Four long screws hold a servo motor together, clamping an aluminium housing between its two end castings. Design that screw; we use 80,000 a year.

From under the head it passes a washer 1 thick and 9 across, an ear of 6.5, and a housing 92 long with a 5.5 hole. It then enters an M5 thread in cast aluminium, 8.8 deep in a hole 10 deep. A wall stands 4.8 from the screw's centre, so the head is reached only from straight behind.

The screws sit 68.2 from the motor's axis. Together they must keep the joints from slipping at 24.9 N m, and from opening under 47 N m of bending. The motor warms from 20 to 100 °C, and the aluminium grows more than the screw does.

The parts before the thread add up to 99.5, and the thread is 8.8 deep. A 100 screw would barely catch and a 110 would bottom, so this one is headed to 107 and engages 7.5.

Friction of 0.15 needs 24.9 / 0.0682 / 0.15 = 2.4 kN of clamping in all. I tighten each screw to about 5 kN, which leaves plenty for the bending. Heat then adds up to 3 kN, because the aluminium grows 0.09 more over this length. That makes 8 kN on 14.2 mm², or 560 MPa, which calls for class 8.8 with its 640 MPa yield.

Cold heading with a rolled thread suits the volume and the boron steel 23MnB4, which is hardened afterwards and blackened. The shank stays at the rolling diameter of 4.5, and only the last 16 are threaded. The head is 8.5 across and 5 high with a 4 mm hexagon socket, so the key comes from behind and the head clears the wall.

The model, in OpenSCAD:

```openscad
// Tie screw.

$fn = 96;
eps = 0.01;

lead_in = 0.5;
tie_l = 107;  // between the stock lengths, so the screw is headed to suit
tie_head = [8.5, 5, 4, 2.7];  // diameter, height, socket across flats and its depth
tie_shank = 4.5;  // the rolling diameter of M5
tie_thread_l = 16;

head = tie_head[0];
high = tie_head[1];
key = tie_head[2];
socket = tie_head[3];

module screw() {
    difference() {
        rotate_extrude()
            polygon([
                [0, -tie_l],
                [tie_shank / 2 - 0.3, -tie_l],
                [5 / 2, 0.6 - tie_l],
                [5 / 2, tie_thread_l - tie_l],
                [tie_shank / 2, tie_thread_l - tie_l],
                [tie_shank / 2, 0],
                [head / 2, 0],
                [head / 2, high - lead_in],
                [head / 2 - lead_in, high],
                [0, high]
            ]);
        translate([0, 0, high - socket])
            cylinder(h = socket + eps, r = key / 2 / cos(30), $fn = 6);
    }
}

screw();
```
